Please design the front cover of a wall- or rail-mounted mains meter. Datum: centre of the case's back, z forward, terminals at -y.

- Rear half: 54 x 103, joint z 15.6, lip 51.9 x 100.9 x 1.5; hooks 4 wide at y -36.6, whose barbs start at z 21.2 and reach x ±26.05; 2.2 screws from behind at (±21, 28) clamp a board whose top is z 5.6.
- Display, centred y 3: glass 46 x 39, top z 28.3; window and bezel 50.3 x 43.3, together 1.95 thick.
- Terminal block: top z 23.6, 44.6 wide, face y -50; 4.4 screw heads at x ±5.6, ±16.8, y -39.5.
- Button 8.2 at (-14.6, 38), arm eye 1.9 at (-0.6, 38). Lamps at (8.75, 36.9), (15.25, 36.9), guide eye 2.0 midway. Both parts 1 thick there.
- Openings: wires 6.4 wide to z 19; jack 6.5 bore, x -12.7, z 15.6; socket 14.4 wide, x 14.1, to z 18.7.

Finger-safe, flame-rated, 100,000 a year, at most 38 deep overall, of which the mounting base behind the case takes 7.

The cover is moulded in PC V0 with 2 mm walls, and everything is arranged for a straight pull. The openings run to the joint, so they need no slides.

Only the display needs full height. A nose 46.5 mm long rises to z 31 and the shoulders stay at 26.5. The window rests on a ledge at z 28.85, 0.55 mm above the glass, and the bezel ends 0.2 mm below the nose's face, tape left out.

Screw wells are 5.9 mm across and put the heads 3.1 mm below the shoulder, out of a finger's reach but open to a driver. The barbs catch on the floors of two side notches, where a blade can also press them free.

Bosses 18.9 mm long reach down to the board, so the case screws clamp it as they close the case. Two 1.8 mm studs pass through the eyes of button and light guide and are heat-staked to 3.2 mm heads, which saves screws.

CAD program (CadQuery, mm):

```python
"""Front shell."""

from math import radians, tan
import cadquery as cq

SIDES = (-1, 1)
WIDTH, LENGTH, CORNER, EDGE = 54, 103, 3, 1.2
SEAM, SHOULDER, NOSE = 15.6, 26.5, 31
NOSE_L, NOSE_Y, COVE = 46.5, 3, 0.7
WALL, RIB, LIP, BLEND, DRAFT = 2, 1.2, 1.5, 0.8, 1
CEILING, INNER_X, INNER_Y = SHOULDER - WALL, WIDTH / 2 - WALL, LENGTH / 2 - WALL
NOTCH_Y, NOTCH_Z, NOTCH_L, NOTCH_DEPTH, NOTCH_STEP = -36.6, 21, 5.6, 1.7, (0.4, 1.5)
HOOK_X = 25.2
HOOK_W = 4
HOOK_H = 1.7
CASE_SCREWS = [(s * 21, 28) for s in SIDES]
BOSS = 5
PILOT = 1.9
BEZEL = (50.3, 43.3)
BEZEL_Z = 29.6
WINDOW_T = 0.75
LEDGE = BEZEL_Z - WINDOW_T
GLASS = (46, 39)
BUTTON = (-14.6, 38)
BUTTON_D = 8.2
ARM_L = 14
ARM_T = 1
STUD_D = 1.8
STUD = (BUTTON[0] + ARM_L, BUTTON[1])
GUIDE, LAMP_PITCH, LAMP_D = (12, 36.9), 6.5, 1.2
LAMPS = [(GUIDE[0] + s * LAMP_PITCH / 2, GUIDE[1]) for s in SIDES]
POLES, TERMINAL_Y, WELL_D = [11.2 * (i - 1.5) for i in range(4)], -39.5, 5.9
WELLS = [(x, TERMINAL_Y) for x in POLES]
PORT_W, PORT_Z = 6.4, (7.3, 19)
FACE_Y = -50
BLOCK_TOP = 23.6
BLOCK_W = 44.6
SMA_X = -12.7
SMA_HOLE = 6.5
CT_X = 14.1
CT_BODY = (11.1, 12)
CT_W = 14.4
COLLAR_T = 1.1
MAIN_Z = 4
MAIN_T = 1.6
MAIN_TOP = MAIN_Z + MAIN_T


def pad(size, z0, z1, *places, r=0, draft=DRAFT):
    """A drafted boss, round or oblong, of that size at z0 and narrowing toward z1."""
    if not isinstance(size, tuple):
        end = size / 2 - abs(z1 - z0) * tan(radians(draft))
        profile = cq.Workplane("XZ").polyline([(0, z0), (size / 2, z0), (end, z1), (0, z1)]).close()
        boss = profile.revolve(360, (0, 0), (0, 1)).val()
    else:
        outline = cq.Sketch().rect(*size)
        if r:
            outline = outline.vertices().fillet(r)
        start = cq.Workplane(cq.Plane((0, 0, z0), (1, 0, 0), (0, 0, z1 - z0)))
        boss = start.placeSketch(outline).extrude(abs(z1 - z0), taper=draft).val()
    return cq.Workplane("XY").pushPoints(places or [(0, 0)]).eachpoint(lambda loc: boss.moved(loc))


def bevel(size, *places, width=0.15):
    """The chamfer round the mouth of holes of that size in the shoulder."""
    return pad(size + 2 * width, SHOULDER, SHOULDER - 2 * width, *places, draft=45)


def side_notches():
    return pad((2 * NOTCH_DEPTH, NOTCH_L), SHOULDER, NOTCH_Z, *[(s * WIDTH / 2, NOTCH_Y) for s in SIDES], r=0.4, draft=0.5)


def wire_ports(z, draft, depth=2 * WALL + 2):
    """One shell's share of the ports, from the seam to z."""
    return pad((PORT_W, depth), SEAM, z, *[(x, -LENGTH / 2) for x in POLES], draft=draft)


def aerial_port(depth=2 * WALL + 1):
    """A bore through the top wall, centred on the seam."""
    return cq.Workplane("XZ", origin=(SMA_X, INNER_Y - depth / 2, SEAM)).circle(SMA_HOLE / 2).extrude(-depth)


def ct_port(way, depth=2 * WALL + 2):
    """One shell's share of the opening for the socket in its surround, up or down from the seam."""
    return pad((CT_W, depth), SEAM, MAIN_TOP + CT_BODY[1] / 2 + way * (CT_BODY[1] / 2 + COLLAR_T), (CT_X, LENGTH / 2), draft=3)


def at_height(z):
    return lambda edge: abs(edge.Center().z - z) < 1e-3


staked = True

shell = pad((WIDTH, LENGTH), SEAM, SHOULDER, r=CORNER).faces(">Z").edges().fillet(EDGE)
shell = shell.union(pad((WIDTH, NOSE_L), SEAM, NOSE, (0, NOSE_Y), r=0.9)).faces(">Z").edges().fillet(0.4)

toe = NOSE_L / 2 - (SHOULDER - SEAM) * tan(radians(DRAFT)) + COVE - 0.03
coves = (  # blends at the nose's foot; they stop short of the sides
    cq.Sketch()
    .rect(2 * toe, 2 * COVE)
    .push([(s * toe, COVE - 0.01) for s in SIDES])
    .circle(COVE, mode="s")
)
shell = shell.union(
    cq.Workplane("YZ", origin=(0, NOSE_Y, SHOULDER)).placeSketch(coves).extrude(WIDTH / 2 - EDGE - 0.3, both=True)
)

shell = shell.cut(pad((2 * INNER_X, 2 * INNER_Y), SEAM, CEILING, r=1.2))
shell = shell.edges().filter(at_height(CEILING)).fillet(BLEND)
shell = (
    shell
    .cut(pad((2 * INNER_X, NOSE_L - 2 * WALL), SEAM, LEDGE - RIB, (0, NOSE_Y)))
    .cut(pad((WIDTH - WALL, LENGTH - WALL), SEAM, SEAM + LIP + 0.2, r=2))  # rebate for the lip
    # Display
    .cut(pad((BEZEL[0] + 0.3, BEZEL[1] + 0.3), NOSE, LEDGE, (0, NOSE_Y), r=0.4))
    .cut(pad((GLASS[0] + 0.8, GLASS[1] + 1.6), LEDGE - RIB, LEDGE, (0, NOSE_Y), r=0.5))
    # Screw wells, wire ports and the seat of the terminal housing
    .union(pad(WELL_D + 2 * RIB, CEILING, BLOCK_TOP + 0.2, *WELLS))
    .cut(pad(WELL_D, SHOULDER, BLOCK_TOP, *WELLS))
    .cut(bevel(WELL_D, *WELLS))
    .cut(pad((BLOCK_W + 0.6, 2), SEAM, PORT_Z[1] + 1.5, (0, FACE_Y + 0.7)))
    .cut(wire_ports(PORT_Z[1], 3))
)
shell = shell.edges().filter(at_height(PORT_Z[1])).filter(lambda e: e.Length() < WALL).fillet(0.5)

shell = (
    shell
    # Side notches; the snap hooks catch on their floors
    .union(pad((2, NOTCH_L + 2 * RIB), CEILING, NOTCH_Z + HOOK_H + 0.2, *[(s * INNER_X, NOTCH_Y) for s in SIDES]))
    .cut(side_notches())
    .cut(pad((2 * NOTCH_DEPTH - 0.1, NOTCH_L), SHOULDER, SHOULDER - NOTCH_STEP[1], *[(s * WIDTH / 2, NOTCH_Y + NOTCH_STEP[0]) for s in SIDES], r=0.4))
    .cut(pad((2, HOOK_W + 0.5), SEAM, NOTCH_Z + HOOK_H + 0.2, *[(s * (HOOK_X - 0.75), NOTCH_Y) for s in SIDES], draft=0.5))
    # Button and lamps
    .cut(pad(BUTTON_D + 0.5, SHOULDER, CEILING, BUTTON))
    .cut(bevel(BUTTON_D + 0.5, BUTTON))
    .cut(pad(LAMP_D, SHOULDER, CEILING, *LAMPS, draft=0))
    .cut(bevel(LAMP_D, *LAMPS))
    .union(pad(STUD_D, CEILING, CEILING - ARM_T - (0 if staked else 2.7), STUD, GUIDE))
)
if staked:
    shell = shell.union(pad(3.2, CEILING - ARM_T, CEILING - ARM_T - 0.8, STUD, GUIDE, draft=0))

shell = (
    shell
    # Bosses for the case screws
    .union(pad(BOSS, CEILING, MAIN_TOP, *CASE_SCREWS, draft=0.5))
    .union(pad((4, RIB), CEILING, SEAM + LIP + 1, *[(s * (INNER_X - 1.5), y) for s, (_, y) in zip(SIDES, CASE_SCREWS)], draft=0.5))
    .cut(pad(PILOT, MAIN_TOP, CEILING - 1, *CASE_SCREWS, draft=0.5))
    # Aerial and CT ports
    .cut(aerial_port())
    .cut(ct_port(1))
)

result = shell
```
